- Holds a glass laser tube down in a vee saddle and is opened by hand.
- Datum: middle of the saddle's underside, x across the tube.
- Saddle: 60 mm wide, 10 mm thick. A stud stands out of each end at z 14: collar 6 mm in diameter and 3.5 mm long, then a head 10 mm in diameter.
- Tubes: 50 mm in diameter with the centre at z 34, up to 80 mm with the centre at z 51. One size must serve them all.
- The glass must not be scratched or loaded at a point.
- Warm tube, indoor air with smoke.
- 600 a year.

Over a 50 mm tube the way from stud to stud is about 131 mm, and over an 80 mm tube about 214 mm. A strap 120 mm long between its hooks is therefore stretched by 9 % on the smallest and 78 % on the largest. That is the mean. Beside its window a loop has 2 x 3.5 x 3 = 21 mm² of rubber against 60 mm² in the middle, and the windows take up about 77 of the 120 mm. On the largest tube the loops therefore stretch by about 94 / (77 + 43 x 21 / 60) = 100 %, and on the smallest by 12 %. Silicone takes that and stands the warmth; how long it lasts at 100 % must be tested.

The strap is 3 mm thick and 20 mm wide. It does not lie flat on the glass everywhere: just above each window a round bead 6.8 mm thick runs across it and stands 1.9 mm out of both faces. There it presses on the glass along a 20 mm line of soft rubber, not at a point. Each end is a loop with a window 13 mm wide, which passes over the 10 mm head and narrows to 6 mm to settle under the collar. About 3.5 mm of rubber is left beside and below the window. The middle stays whole and has ribs across it.

It is pressed in a mould that parts along the strap's middle, with two slides to form the loops.

The model, in build123d:

```python
"""Strap. In the saddle's frame: a ribbed pad and two loops that hook under the studs."""

import math
from build123d import *

HOLDER_W = 60
STUD_Z = 14
STRAP_T, STRAP_W, STRAP_SLOT, STRAP_PAD, STRAP_BOW, STRAP_HOOK = 3, 20, 13, 42, 22, STUD_Z - 3
STRAP_L = 120  # from hook to hook: a tube of 50 stretches it by a tenth, one of 80 by three quarters
X = Vector(1, 0, 0)
CUT, BOTH = Mode.SUBTRACT, (-1, 1)


def outline(points, mode=Mode.ADD):
    """A polygon in the open sketch; a third number rounds that corner."""
    if sum(a[0] * b[1] - b[0] * a[1] for a, b in zip(points, points[1:] + points[:1])) < 0:
        points = points[::-1]
    face = Face(Wire.make_polygon([p[:2] for p in points]))
    for x, y, radius in (p for p in points if len(p) > 2):
        face = face.fillet_2d(radius, [face.vertices().sort_by_distance((x, y, 0))[0]])
    add(face, mode=mode)


def both_sides(half):
    """The points of one side, followed by their mirror image across the second axis."""
    return half + [(-p[0], *p[1:]) for p in half[::-1] if p[0]]


def polar(radius, degrees, centre=(0, 0)):
    return centre[0] + radius * math.cos(math.radians(degrees)), centre[1] + radius * math.sin(math.radians(degrees))


def strap_window(side):
    with BuildSketch(Plane.YZ.offset(side * STRAP_PAD / 2)) as window:
        outline(both_sides([(3, STRAP_HOOK, 2.5), (STRAP_SLOT / 2, STUD_Z + 18, 30), (STRAP_SLOT / 2, 70)]))
    return window.sketch


leg, foot = HOLDER_W / 2 + 0.2 + STRAP_T / 2, STRAP_HOOK - 4
centre = (leg - STRAP_BOW, STRAP_HOOK + STRAP_L / 2 - STRAP_BOW * math.pi / 2 - leg + STRAP_BOW)
crown = centre[1] + STRAP_BOW
with BuildPart() as part:
    with BuildSketch(Plane.XZ):
        for h, mode in ((STRAP_T / 2, Mode.ADD), (-STRAP_T / 2, CUT)):
            outline(both_sides([(leg + h, foot), (leg + h, crown + h, STRAP_BOW + h)]), mode)
        with Locations(*both_sides([polar(STRAP_BOW, 72, centre)])):
            Circle(3.4)
        with Locations(*[(k * 6, crown + 1) for k in (-1.5, -0.5, 0.5, 1.5)]):
            Circle(2)
    extrude(amount=STRAP_W / 2, both=True)
    with BuildSketch(Plane.YZ):
        outline(both_sides([(6.5, STRAP_HOOK - 3.5, 5.5), (STRAP_W / 2, STUD_Z + 18, 30), (STRAP_W / 2, crown + 5)]))
    extrude(amount=HOLDER_W, both=True, mode=Mode.INTERSECT)
    for k in BOTH:
        extrude(strap_window(k), HOLDER_W, dir=k * X, mode=CUT)

result = part.part
```
